The underside of a two-thumb radio handset, held in both hands indoors, is one flat part. Ten upright pieces of 2.5 mm sheet plug into its edge and carry the face 22 mm above it. Each has a jaw 2.4 mm high that reaches over the part from 4.5 mm inside its edge. With x from the middle and y from the line through the two sticks, they meet the edge at (±49.3, 22.8) facing 48 degrees outward, (±54, −52) facing −66, (±62.5, −18.5) facing 0, (±16, −29.5) facing −90 and (±20.8, 27) facing 90; angles are for the right side and mirrored on the left. A 48 × 30 mm cell is stuck on its middle. The handset may measure 150 × 95 mm. Assembly is by hand, and 20,000 are made a year.

The ten edge points nearly draw the outline. I join them with two grips that come forward on either side of a middle set back to y = −29.5, and round the corners at 6 to 13 mm for the hands. That makes the plate 131 × 82 mm.

It is 2.5 mm MDF, so the 2.4 mm jaws grip it by 0.1 mm. Every joint is a cross-lap: the plate has a notch 4.5 mm deep, and the upright's jaw takes over from there. The notches are 2.4 mm wide, which grips the upright's thickness by 0.1 mm as well, and their mouths flare by 0.4 mm a side so that a pupil finds them.

Laser cutting makes all ten notches at their odd angles in one pass, and their width can follow the thickness of each batch of sheet. The middle stays uncut, to give the cell's sticker a full flat seat.

CAD program (CadQuery, mm):

```python
"""Back plate."""

import cadquery as cq

SHEET = 2.5                     # MDF, every wooden piece; set to each batch's measured thickness
GRIP = 0.1                      # open slots grip across the sheet's thickness, where MDF gives
PLAY, MOUTH = 0.1, 0.4          # the notches' mouths flare by MOUTH a side, over a depth of MOUTH + PLAY
SLOT = SHEET - GRIP
PLATE_REAR, PLATE_FRONT = 27, -29.5
PLATE_OUTLINE = [(19.5, PLATE_FRONT, 6), (39, -58.5, 13), (66.5, -46.5, 11), (61, -8, 150), (49, PLATE_REAR, 12)]
NOTCH = 4.5
CORNER_CLIPS = [(49.3, 22.8, 48), (54, -52, -66)]      # place on the edge, outward direction
SIDE_CLIP = (62.5, -18.5, 0)
POSTS = [(16, PLATE_FRONT, -90), (20.8, PLATE_REAR, 90)]
SIDES = (-1, 1)


def both_halves(corners):
    """The corners of the right half, and their mirror image."""
    return [*corners, *((-x, *rest) for x, *rest in reversed(corners))]


def both_sides(places):
    """Each place (x, y, direction) on the left and on the right."""
    return [(side * x, y, 90 + side * (turn - 90)) for x, y, turn in places for side in SIDES]


def edge_notches(places):
    """Slots with flared mouths that open to the plate's edge, for outward-pointing places on it."""
    flank = [(-NOTCH, SLOT / 2), (-MOUTH - PLAY, SLOT / 2), (0, SLOT / 2 + MOUTH), (NOTCH, SLOT / 2 + MOUTH)]
    notch = cq.Workplane("XY").polyline([*flank, *((x, -y) for x, y in reversed(flank))]).close().extrude(SHEET)
    return [notch.rotate((0, 0, 0), (0, 0, 1), turn).translate((x, y, 0)) for x, y, turn in both_sides(places)]


part = cq.Workplane("XY").polyline([c[:2] for c in both_halves(PLATE_OUTLINE)]).close().extrude(SHEET)
for x, y, radius in PLATE_OUTLINE:
    part = (
        part.edges("|Z")
        .filter(lambda e: abs(abs(e.Center().x) - x) < 0.01 and abs(e.Center().y - y) < 0.01)
        .fillet(radius)
    )

for notch in edge_notches([*CORNER_CLIPS, SIDE_CLIP, *POSTS]):
    part = part.cut(notch)

result = part
```
